This piece joins the reducer in a robot's elbow to the next link and passes up to 200 N m; 150 are needed a year, and their weight loads the arm. Measured along the axis from the housing's output face, positive inward, the reducer's 86 mm ring ends at −2 mm and takes twelve M4 × 30 cap screws on a 77 mm circle, entered from the link's side, the first at 0°. The link's socket starts at −1 mm: 108 mm bore, 12 mm deep, open behind its middle, with twelve radial M4 × 12 screws at −7 mm, the first at 15°, and a slot at 0° for a 5 mm dowel; a seal lip runs on 104 mm from 0.5 to 6 mm, a sliding 37 × 7 mm bearing starts at −2 mm with 1.5 mm of wave washer behind it, and an 18 × 1.5 mm cable tube ends at −16 mm.

Everything here is round and must share one axis, so the flange is turned. 7075-T6 keeps it light and gives the short M4 threads strength.

The plug is 107.92 mm across, which leaves 0.04 mm a side in the socket. Its web is 11 mm thick: 4.5 mm sinks the screw heads and 6.5 mm stays under them. The radial holes lie at half pitch, between these counterbores.

If the dowel alone took the peak, it would carry 200 / 0.054 = 3.7 kN. Over 5 × 8 mm in the flange that is 93 MPa, and the radial screws help.

A collar of 104 mm gives the seal's lip its track and surrounds the reducer's ring. The bearing's seat is 37.02 mm, so the ring can slide, and 8.5 mm deep for bearing and washer. A central boss runs 4 mm beyond the plug. That gives the cable tube 5.5 mm of seat and a shoulder with a 15 mm bore, flush with the tube's own.

The model, in build123d:

```python
"""Medium output flange."""

from functools import cache
from math import cos, radians, sin
from build123d import *

class Sizes:
    """A group of named sizes."""

    def __init__(self, **sizes):
        self.__dict__.update(sizes)


GAP, RIM_SLANT = 1, 18
BOARD_T = 1.6
WAVE_WASHER = 1.5
SEAL_BOSS = 2
BRAKE_EAR = (10, 7, 2.5)


def joint_size(**sizes):
    """A joint's sizes. z runs inward from the housing's output face."""
    j = Sizes(**sizes)
    j.branch_r = j.r - 1
    j.groove_r = j.branch_r - 1.5
    j.sunk = 0.3 if j.m > 3 else 0.13  # the radial screws' heads lie this far under the band's seat
    j.mouth_r = j.r - 5
    j.bore, j.bearing_d, j.bearing_w = j.rear_bearing
    j.wall_z = j.seat + j.bearing_w
    j.stack_z = j.wall_z + 4 + j.winding
    j.carrier_d = j.stator + 2 * j.carrier_wall
    j.ear_r = (j.stator + BRAKE_EAR[1]) / 2
    j.reader_r, j.plate_r = j.post_r + 4, j.post_r + 4.5
    j.brake_z = j.stack_z + j.stack + j.winding + 3
    j.reader_z = j.brake_z + j.brake
    j.board_z = j.reader_z + 5 + 8
    j.absolute_z = j.board_z + BOARD_T + 12
    j.plate_z = j.absolute_z + 4
    j.spigot_z = -GAP - j.band
    j.boss_z = j.spigot_z - 4
    j.lip_z = j.spline - j.m - 1.5
    j.seal_z = j.hat - SEAL_BOSS
    j.pin = j.m + 1  # the dowel that clocks each coupling and takes its torque
    j.slot = (j.pin + 0.02, (j.band + j.pin) / 2 + 0.5)
    j.rim = Plane((0, 0, j.h + j.rim_z), (cos(radians(RIM_SLANT)), 0, sin(radians(RIM_SLANT))), (-sin(radians(RIM_SLANT)), 0, cos(radians(RIM_SLANT))))
    return j


MEDIUM = joint_size(name="Medium", size=25, r=61, wall=5.5, h=70, branch=83, blend=8, band=12, spigot=54, rim_z=52, cap_z=85, cap_slope=-0.04, cap_edge=7,
                    gear_d=110, pcd=102, out_d=86, out_pcd=77, teeth_d=63, race_d=89, spline=12, ring=32, hat=35, seat=40, ledge=10, ledge_d=94, m=4, n=12, mount_l=40, out_l=30, radial_l=12,
                    rear_bearing=(30, 42, 7), front_bearing=(25, 37, 7), tube_bearing=(30, 37, 4), shaft_bore=20, tube=(18, 1.5), stator=76, stack=20, winding=5, air=53, rotor=40,
                    carrier_wall=7, brake=14, ring_d=40, post_r=31, board=(96, 30), wire=3.4, lead=2, lead_hole=7, notch=(22, 41), play=0.04,
                    ratio=120, rated=140, peak=200, speed=225, motor_nm=1.6, brake_nm=2)
CLEAR = {3: 3.4, 4: 4.5, 5: 5.5, 6: 6.6, 8: 9, 10: 11}
HEAD = {3: 5.5, 4: 7, 5: 8.5, 6: 10, 8: 13}
FLIP = Rot(180, 0, 0)


def outline(*corners, on=Plane.XY):
    """A face through (u, v) corners; a third number rounds that corner."""
    with BuildSketch(on) as sketch:
        Polygon(*[c[:2] for c in corners], align=None)
        for u, v, radius in (c for c in corners if len(c) > 2 and c[2]):
            fillet(sketch.vertices().sort_by_distance((u, v, 0))[0], radius)
    return sketch.sketch


def section(*corners):
    """The half section of a round piece through (r, z) corners; a third number chamfers that corner."""
    points = []
    for before, at, after in zip(corners[-1:] + corners[:-1], corners, corners[1:] + corners[:1]):
        here = Vector(*at[:2])
        points += [here + (Vector(*to[:2]) - here).normalized() * at[2] for to in (before, after)] if len(at) > 2 else [here]
    return outline(*[(p.X, p.Y) for p in points], on=Plane.XZ)


def around(radius, angles, z=0):
    return [Pos(radius * cos(radians(a)), radius * sin(radians(a)), z) for a in angles]


def spaced(count, start=0):
    return [start + 360 * k / count for k in range(count)]


def radial(radius, angles, z):
    """Places on a cylinder, with their z pointing out of it."""
    return [Rot(0, 0, a) * Pos(radius, 0, z) * Rot(0, 90, 0) for a in angles]


def radial_angles(j):
    return spaced(j.n, 180 / j.n)


def pin_place(j):
    """The outer end of the coupling's dowel, from the socket's face."""
    return radial(j.groove_r - 0.5, [0], -j.band / 2)[0]


@cache
def output_flange(j):
    """Carries the next link, the cable tube and the front bearing, whose outer ring slides and is sprung."""
    tube, way, seat, lip = j.tube[0] / 2 + 0.015, j.tube[0] / 2 - j.tube[1], j.front_bearing[1] / 2 + 0.01, j.gear_d / 2 - 3
    floor, spigot = -2 - j.front_bearing[2] - WAVE_WASHER, j.spigot - j.play
    with BuildPart() as part:
        revolve(section((way, j.boss_z, 0.4), (seat + 2, j.boss_z, 0.5), (seat + 2, j.spigot_z), (spigot, j.spigot_z, 0.5), (spigot, -GAP), *([(lip, -GAP)] if lip < spigot else []),
                        (min(lip, spigot), j.lip_z, 0.5), (j.out_d / 2 + 0.02, j.lip_z, 0.5), (j.out_d / 2 + 0.02, -2), (seat, -2, 0.4), (seat, floor), (tube, floor, 0.4),
                        (tube, j.boss_z + 1), (way, j.boss_z + 1)))
        with Locations(*[at * FLIP for at in around(j.out_pcd / 2, spaced(j.n), j.spigot_z)]):
            CounterBoreHole(CLEAR[j.m] / 2, HEAD[j.m] / 2 + 0.5, j.m + 0.5, j.band)
        with Locations(*radial(j.spigot, radial_angles(j), -GAP - j.band / 2)):
            Hole(j.m / 2, j.radial_l - 1.5)
        with Locations(Pos(0, 0, -GAP) * pin_place(j)):
            Hole(j.pin / 2, j.radial_l + 0.6)
    return part.part


result = output_flange(MEDIUM)
```
